A robot that carries a loaded tray in front of its body needs ballast at the rear. Loaded, but without this part, it weighs 56 kg and its centre of mass lies 58 mm ahead of the column's axis. All positions are from that axis, x forward.

Requirements:
- Bring the loaded centre of mass back by at least 15 mm, with no more than 6 kg.
- Lie on the chassis plate's tail and stay inside its outline: rear edge at x = -200, half width 232, rear corners of radius 145.
- Two M8 threads in that plate, 10 mm deep, at (-165, ±85).
- A battery box stands on the same plate, from x = -135 to -57 and y = ±72. It must stay free.
- Stay put when the robot is bumped or driven in a van.
- 200 a year, indoors.

Ballast works best far back and low, so the part follows the plate's rear edge, with the same 145 mm corners, and ends at x = -118. A recess leaves 4 mm round the battery box.

That outline has about 26,300 mm². In 25 mm steel plate it weighs 5.2 kg, with its centre near x = -158. The shift is 5.2 × (58 + 158)/61.3 = 18 mm, above the 15 asked and under the mass limit.

Lead would be thinner, but it is soft under screw heads and unwelcome near food. A casting would need a pattern for 200 pieces a year. S235 plate is cut by laser in one outline. The two 9 mm holes are drilled, since they are much smaller than the plate is thick. M8 × 35 screws pass through 25 mm and use the full 10 mm of thread below.

CAD program (CadQuery, mm):

```python
"""Counterweight. It lies on the plate's tail, round the battery box, and balances the loaded tray."""

import cadquery as cq

PLATE_BACK = -200
PLATE_HALF = 232
PLATE_R = 145
WEIGHT_FRONT, WEIGHT_T, WEIGHT_SCREW = -118, 25, (-165, 85)
BATTERY_X = -96
BATTERY_SIZE = (74, 140, 150)
CLEAR = {3: 3.4, 4: 4.5, 5: 5.5, 6: 6.6, 8: 9}  # clearance holes
SIDES = (1, -1)


def both(x, y):
    return [(x, s * y) for s in SIDES]


tail = cq.Workplane("XY", origin=(PLATE_BACK, 0, 0)).box(
    WEIGHT_FRONT - PLATE_BACK, 2 * PLATE_HALF, WEIGHT_T, centered=(False, True, False)
)
battery = (
    cq.Workplane("XY", origin=(BATTERY_X, 0, 0))
    .rect(BATTERY_SIZE[0] + 12, BATTERY_SIZE[1] + 12)
    .extrude(WEIGHT_T)
)

result = (
    cq.Workplane("XY", origin=(PLATE_BACK, 0, 0))
    .box(3 * PLATE_R, 2 * PLATE_HALF, WEIGHT_T, centered=(False, True, False))
    .edges("|Z")
    .fillet(PLATE_R)
    .intersect(tail)
    .cut(battery)
    .edges("|Z")
    .filter(lambda e: e.Center().x > PLATE_BACK + 1)
    .fillet(6)
    .faces(">Z")
    .workplane(origin=(0, 0, 0))
    .pushPoints(both(*WEIGHT_SCREW))
    .hole(CLEAR[8])
)
```
